- Gives grip to a driven wheel of a sewer crawler, on wet concrete, clay and plastic.
- Datum: the hub's inner flange face, measured outward along the axle.
- The hub's barrel is 52 mm in diameter from 0 to 17 mm, between two flanges of 62 mm; the outer flange is a screwed disc 4 mm thick.
- Rolling diameter 110 mm, fixed by the other wheels.
- The crawler's wall is at -6 mm. A fixed flange 64 mm in diameter stands out from it to -3.5 mm.
- In the smallest pipe, 200 mm bore, contact lies 10 mm outward of the datum, where the pipe wall leans about 35 degrees.
- Wheel load up to 235 N, peak torque 11 N m, both directions.
- 480 wanted each year.

Natural rubber grips well when wet and resists tearing. Grease and oil in sewage swell it, so the tyre counts as a wearing part. At 480 a year a simple compression mould pays.

The mould parts on the widest line of the tread. The 24 grooves run out at both side faces, so each mould half draws straight along the axle. They are 4.8 mm wide and 4.5 mm deep on the tread, which leaves lugs about 9.6 mm wide.

Outward of the tread the profile falls away in a curved shoulder, so a round pipe meets rubber over a band and not on a sharp corner. On the inner side the tyre reaches 4.5 mm over the hub's flange. That widens the tread and still clears the wall by 1.5 mm.

The bore is 50.7 mm, a stretch fit on the barrel, and the clamped width is 17.4 mm, squeezed into 17. With the bore bonded, 11 N m is only 0.15 MPa of shear.

CAD program (build123d, mm):

```python
"""Tyre. z runs outward along the axle from the crawler's middle plane; the hub's inner flange face, the datum, is at z = 48."""

from math import sqrt
from build123d import *

TYRE_R, TYRE_Y, LUGS = 55, (43.5, 68), 24
DISC_R = 31
DISC_Y = (65, 69)
Z = Vector(0, 0, 1)


def outline(points, plane=Plane.XZ):
    """A face through the points; (a, b, radius) is reached by an arc, anticlockwise if the radius is positive."""
    edges = []
    for p, q in zip(points, [*points[1:], points[0]]):
        a, b = Vector(*p[:2]), Vector(*q[:2])
        if len(q) == 2:
            edges.append(Edge.make_line(a, b))
        else:
            sag = abs(q[2]) - sqrt(max(q[2] ** 2 - (b - a).length ** 2 / 4, 0))
            edges.append(Edge.make_three_point_arc(a, (a + b) / 2 + (b - a).normalized().cross(Z) * (sag if q[2] > 0 else -sag), b))
    return Face(Wire(edges)).moved(plane.location)


CUT = dict(mode=Mode.SUBTRACT)
TYRE_BORE, TYRE_SEAT = 26, 48

bore, (inner, outer) = TYRE_BORE - 0.65, TYRE_Y
shoulder = lambda r: [(r - 1.5, inner), (r, inner + 1.5), (r, inner + 11), (r - 3, inner + 16, 8), (r - 13, outer)]
with BuildPart() as groove:
    extrude(outline([(TYRE_R - 4.5, inner - 1), (TYRE_R - 4.5, inner + 11), (TYRE_R - 16, outer - 1), (TYRE_R - 16, outer + 1), (60, outer + 1), (60, inner - 1)]), 2.4, both=True)
with BuildPart() as tyre:  # drawn 0.2 wide on each side, as the disc squeezes it, and 2.5 % under the hub
    revolve(outline([(bore, TYRE_SEAT - 0.2), (33, TYRE_SEAT - 0.2), (33.5, inner), *shoulder(TYRE_R), (DISC_R + 0.5, outer), (DISC_R + 0.2, DISC_Y[0] + 0.2), (bore, DISC_Y[0] + 0.2)]), Axis.Z)
    with PolarLocations(0, LUGS, 180 / LUGS):
        add(groove.part, **CUT)

result = tyre.part
```
